This pipe takes hot refrigerant gas, at up to 28 bar and 120 °C, from a compressor on rubber mounts to a fixed tee, and must let the compressor shake and shift. With the pipe's lower end as datum, in an upward-facing 28 mm solder socket 15 mm deep, its upper end lies 224 mm to the side and 387 mm higher, in the tee's downward-facing socket of the same size; there is free height from 20 to 380 mm above the datum. Below the tee, square to the plane of the two ends, a 16 mm branch leaves at height 310, and three 6.35 mm stems for switches and a service valve leave on the opposite side at 170, 220 and 270; 60 pipes are needed a year.

A short direct pipe would be stiff and would pass the compressor's movement into the brazed joints. I lead the pipe up, over, down, under and up again, all in one plane. That gives about 1,075 mm of tube between ends that are 447 mm apart, and the long upright legs bend easily.

The tube is copper, 28 × 1.5 mm, which fits both sockets. At 28 bar the hoop stress is 2.8 × 28 / (2 × 1.5) = 26 MPa. Both turns are return bends of 56 mm radius, twice the diameter, so two of them span exactly 224 mm. One bending tool makes them all.

The last leg is straight from height 116 to the tee, and all four branch holes lie on it. Each is drilled 0.1 mm over its branch for brazing with a saddle. The ends stay straight for the sockets.

The model, in CadQuery:

```python
"""Discharge pipe."""

import cadquery as cq

HOT, BYPASS = (28, 1.5), (16, 1)
PLAY = 0.1
TEE_RUN = 18
HOT_Z, BYPASS_Z = 665, 570
HOT_TURN, HOT_LOOP = 4 * HOT[0], (320, 600)  # the loops that let the compressor move: width, heights
DISCHARGE_Z = 260
LINE_Y = -2 * HOT_TURN
TAP_D = 6.35  # 1/4 inch stems of the pressure switches and service valves

# Straights and two return bends of two diameters' radius.
r = 2 * HOT[0]
low, high = [z - DISCHARGE_Z for z in HOT_LOOP]
line = (
    cq.Workplane("YZ")
    .moveTo(0, 0)
    .lineTo(0, high - r)
    .threePointArc((-HOT_TURN / 2, high), (-HOT_TURN, high - r))
    .lineTo(-HOT_TURN, low + r)
    .threePointArc((-1.5 * HOT_TURN, low), (LINE_Y, low + r))
    .lineTo(LINE_Y, HOT_Z - TEE_RUN - DISCHARGE_Z)
)

pipe = cq.Workplane("XY").circle(HOT[0] / 2).circle(HOT[0] / 2 - HOT[1]).sweep(line)

# holes for branches
bypass_hole = (
    cq.Workplane("YZ")
    .center(LINE_Y, BYPASS_Z - DISCHARGE_Z)
    .circle((BYPASS[0] + PLAY) / 2)
    .extrude(HOT[0])
)
tap_holes = (
    cq.Workplane("YZ")
    .pushPoints([(LINE_Y, z - DISCHARGE_Z) for z in (430, 480, 530)])
    .circle((TAP_D + PLAY) / 2)
    .extrude(-HOT[0])
)

result = pipe.cut(bypass_hole).cut(tap_holes)
```
